A servo motor drives a robot's gearbox through this overhung pinion, which runs in gear oil and must go on after the shaft's seal. The mating wheel asks for 12 right-hand teeth of normal module 1.5, pressure angle 20°, helix 20° and profile shift 0.15, and lies from 4.5 to 17.5 mm in front of the shaft's nose. The nose is 13 mm in diameter and flat between 10 and 12 mm; its hole is 9 mm wide for 12 mm, then 8 mm wide to a depth of 18 mm, with an M4 thread beyond. Torque reverses at up to 6 N m, which puts 626 N of tangential force, 243 N of radial force and 228 N of thrust on the teeth. The pinion passes a 33 mm bore, and 3,000 are needed a year.

With a root of 15.9 mm, a pinion bored for the 13 mm nose would keep 1.4 mm under its teeth. So it gets a neck and a shank that enters the nose.

The shank is 9.02 mm for a press fit and centres the teeth. An M4 screw through the middle, its head seated 5 mm deep, draws the shoulder on with 5.5 kN. Over the flat between radii of 5 and 6 mm, that joint stays shut to 14 N m of bending, against 9.6 at most. Its friction carries only about 5.5 × 0.12 × 5.5 = 3.6 N m, so the 8 mm end is knurled and bites. An undercut of R0.6 relieves the corner at the shoulder. That radius runs out 4.9 mm from the axis, 0.1 mm short of the nose's flat. R0.8 would end at 5.1 mm and hold the shoulder 0.006 mm off the flat.

The face is 15 mm wide, so the wheel stays on full teeth inside the 0.7 mm chamfers. The steel is 16MnCr5, turned, hobbed and carburised for hard flanks on a tough core. The shank is ground last, true to the teeth.

The part in FreeCAD (millimetres):

```python
"""Pinion, with its tip at z = 0 and its shank toward +z; the shaft's nose meets the shoulder at z = 18.5.

Names that end in _X are stations along the motor's axis, measured from the face of the motor's flange.
"""

from math import acos, atan, cos, degrees, pi, radians, sin, tan

import FreeCAD as App
import Part
from FreeCAD import Vector

LEAD_IN = 0.5  # chamfer at the ends of the shank and the knurl
M4_CLEAR = 4.3
PINION_X, PINION_D, PINION_FACE, PINION_EDGE, PINION_NECK_D, PINION_NECK_R = -35, 22, 15, 0.7, 12.4, 0.8
PINION_TEETH = dict(module=1.5, teeth=12, helix=20, shift=0.15, backlash=0.06)  # right-handed; hobbed to size, with no honing after the quench
NOSE_X, PINION_HEAD_D, PINION_HEAD_DEPTH, SHOULDER_EDGE = -16.5, 7.5, 5, 0.2
SHANK_D, SHANK_L, SHANK_FIT, KNURL_D, KNURL_L = 9, 12, 0.02, 8, 5
UNDERCUT_D, UNDERCUT_R, UNDERCUT_L = SHANK_D - 0.4, 0.6, 1.6  # the radius ends short of the nose's flat, which begins 5 from the axis
ORIGIN, AXIS = Vector(0, 0, 0), Vector(0, 0, 1)


def polar(radius, angle):
    return Vector(radius * cos(radians(angle)), radius * sin(radians(angle)), 0)


def turned(point, angle):
    return App.Rotation(AXIS, angle).multVec(point)


def half_section(corners):
    """A face in the XZ plane through (radius, z) or (radius, z, corner radius) points, to revolve."""
    points = [Vector(c[0], 0, c[1]) for c in corners]
    bends = []  # a sharp corner is one point, a rounded one the three points of its arc
    for k, corner in enumerate(corners):
        point = points[k]
        if len(corner) == 2:
            bends.append([point])
            continue
        radius = corner[2]
        before = (points[k - 1] - point).normalize()
        after = (points[(k + 1) % len(points)] - point).normalize()
        half = before.getAngle(after) / 2
        inward = (before + after).normalize()
        bends.append([
            point + before * (radius / tan(half)),
            point + inward * (radius / sin(half) - radius),
            point + after * (radius / tan(half)),
        ])
    edges = []
    for k, bend in enumerate(bends):
        if len(bend) == 3:
            edges.append(Part.Arc(*bend).toShape())
        edges.append(Part.makeLine(bend[-1], bends[(k + 1) % len(bends)][0]))
    return Part.Face(Part.Wire(edges))


def spline(points):
    curve = Part.BSplineCurve()
    curve.interpolate(points)
    return curve.toShape()


def gear_outline(module, teeth, tip_d, root_d, helix=0, shift=0, backlash=0, root_r=0.3):
    """Involute teeth of 20 degrees, square to the axis, with a tooth on +x."""
    pitch_r = module * teeth / cos(radians(helix)) / 2
    pressure = atan(tan(radians(20)) / cos(radians(helix)))
    base_r = pitch_r * cos(pressure)
    half = (pi / 2 + 2 * shift * tan(radians(20))) / teeth - backlash / (2 * pitch_r) + tan(pressure) - pressure

    def flank(r):
        roll = acos(min(base_r / r, 1))
        return degrees(half - tan(roll) + roll)

    foot, tip = root_d / 2 + root_r, tip_d / 2
    radii = [foot + (tip - foot) * k / 6 for k in range(7)]
    side = [(root_d / 2, flank(foot) + degrees(root_r / foot))] + [(r, flank(r)) for r in radii]
    edges = []
    for at in (360 * k / teeth for k in range(teeth)):
        rise = [polar(r, at - a) for r, a in side]
        fall = [polar(r, at + a) for r, a in reversed(side)]
        edges += [
            spline(rise),
            Part.Arc(rise[-1], polar(tip, at), fall[0]).toShape(),
            spline(fall),
            Part.Arc(fall[-1], polar(root_d / 2, at + 180 / teeth), turned(rise[0], 360 / teeth)).toShape(),
        ]
    return Part.Wire(edges)


def twisted(outline, height, angle):
    """The outline raised along z while it turns by the angle."""
    sweep = Part.BRepOffsetAPI.MakePipeShell(Part.Wire([Part.makeLine(ORIGIN, Vector(0, 0, height))]))
    sweep.setAuxiliarySpine(Part.makeHelix(360 / angle * height, height, 1), True, 0)
    sweep.add(outline)
    sweep.build()
    sweep.makeSolid()
    return sweep.shape()


def pinion_outline():
    """(radius, z) of the turned blank, from the tip to the end of the shank."""
    tip, neck, shank, knurl, e = PINION_D / 2, PINION_NECK_D / 2, (SHANK_D + SHANK_FIT) / 2, KNURL_D / 2, PINION_EDGE
    seat = NOSE_X - PINION_X
    step, end = seat + SHANK_L - 0.5, seat + SHANK_L + KNURL_L
    return [(tip - e, 0), (tip, e), (tip, PINION_FACE - e), (tip - e, PINION_FACE), (neck, PINION_FACE, PINION_NECK_R), (neck, seat - SHOULDER_EDGE), (neck - SHOULDER_EDGE, seat),
            (UNDERCUT_D / 2, seat, UNDERCUT_R), (UNDERCUT_D / 2, seat + UNDERCUT_R + 0.1), (shank, seat + UNDERCUT_L),
            (shank, step - LEAD_IN), (knurl, step), (knurl, end - LEAD_IN), (knurl - LEAD_IN, end)]


module, count, helix, shift = (PINION_TEETH[k] for k in ("module", "teeth", "helix", "shift"))
pitch_d, outline = module * count / cos(radians(helix)), pinion_outline()
length = outline[-1][1]
teeth = gear_outline(tip_d=PINION_D + 0.4, root_d=pitch_d - 2 * module * (1.25 - shift), root_r=0.42, **PINION_TEETH)
twist = degrees(2 * PINION_FACE * tan(radians(helix)) / pitch_d)

pinion = twisted(teeth, PINION_FACE, twist).fuse(Part.makeCylinder(PINION_NECK_D / 2 + 1, length))
blank = half_section([(0, 0), *outline, (0, length)]).revolve(ORIGIN, AXIS, 360)
blank.rotate(ORIGIN, AXIS, 180 / count)  # the seam passes between the teeth at both chamfered ends
pinion = pinion.common(blank)
bore = Part.makeCylinder(M4_CLEAR / 2, length + 2, Vector(0, 0, -1))
head = Part.makeCylinder(PINION_HEAD_D / 2, PINION_HEAD_DEPTH + 1, Vector(0, 0, -1))
pinion = pinion.cut(bore.fuse(head)).removeSplitter()

result = pinion
Part.show(result)
```
